- Fixed core of a drone's outrunner motor: it holds the windings, carries the rotor's bearings and bolts to the airframe.
- Needed: 400,000 a year, four per drone.
- Datum: the mounting plane on the motor's axis, z up.
- Airframe: flat plastic floor, 2.4 mm thick, with four 3.3 mm holes on a 22 mm circle for M3 x 6 screws from below, and a 10 mm hole in the middle.
- Bearings: two, 4 x 9 x 4 mm, inner rings 5.6 mm across. The rotor's clip bears on the lower one at z = 0, its spring washer on the upper one at z = 20.
- Stator: glued on, bore 12.04 mm, stack from z = 11.5 to 19.5; the windings reach down to z = 9.5. The gap to the turning magnets is 0.4 mm.
- Loads: 11 N upward through the lower bearing, 0.24 N m about the axis.
- Open to outside air and dust.

A magnet gap of 0.4 mm leaves little room for run-out, so the bearing seats and the stator's seat must share one axis. I turn the base from 6061-T6 bar and cut all three in one chucking; the mounting face and the four tapped holes follow.

The tube is 12 mm across, which leaves 1.5 mm of wall round the bearings. Their seats are 8.99 mm for a light press. Between them the bore steps down to 8 mm, which touches only the outer rings. The lower shoulder takes the 11 N of thrust, and the bearing centres are 16 mm apart.

A 14 mm shoulder at z = 11.5 sets the stator's height. The 0.02 mm left all round the tube is for the glue, which the peak torque shears at only 0.24 / 0.006 / (π x 12 x 8) = 0.13 MPa. Below it a 30 mm flange, 4 mm thick, is tapped M3 right through: the 6 mm screws pass 2.4 mm of floor and get 3.6 mm of thread. The peak torque puts only 0.24 / 0.011 / 4 = 5.5 N on each screw. Lead-ins of 0.3 mm start the bearings and the stator straight.

The part in CadQuery (millimetres):

```python
"""Motor base."""

import cadquery as cq

BASE_D, BASE_T, MOTOR_PCD, TUBE_D, TUBE_TOP = 30, 4, 22, 12, 20
STATOR_Z = (11.5, 19.5)
BEARING_D = 9
BEARING_W = 4
LEAD_IN, BASE_BORE, BEARING_SEAT = 0.3, BEARING_D - 1, BEARING_D - 0.01
BASE_OUTSIDE = [(TUBE_D / 2 - LEAD_IN, TUBE_TOP), (TUBE_D / 2, TUBE_TOP - LEAD_IN), (TUBE_D / 2, STATOR_Z[0]), (TUBE_D / 2 + 1, STATOR_Z[0]), (TUBE_D / 2 + 1, BASE_T), (BASE_D / 2, BASE_T)]
BASE_INSIDE = [(BEARING_D / 2 + LEAD_IN, TUBE_TOP), (BEARING_SEAT / 2, TUBE_TOP - LEAD_IN), (BEARING_SEAT / 2, TUBE_TOP - BEARING_W), (BASE_BORE / 2, TUBE_TOP - BEARING_W)]

lower_seat = [(r, TUBE_TOP - z) for r, z in BASE_INSIDE]
base = (
    cq.Workplane("XZ")
    .polyline([*BASE_OUTSIDE, (BASE_D / 2, LEAD_IN), (BASE_D / 2 - LEAD_IN, 0), *lower_seat, *BASE_INSIDE[::-1]])
    .close()
    .revolve(360, (0, 0, 0), (0, 1, 0))
)
screw_holes = (
    cq.Workplane("XY")
    .polarArray(MOTOR_PCD / 2, 45, 360, 4)
    .circle(1.5)  # M3
    .extrude(BASE_T, both=True)
)

result = base.cut(screw_holes)
```
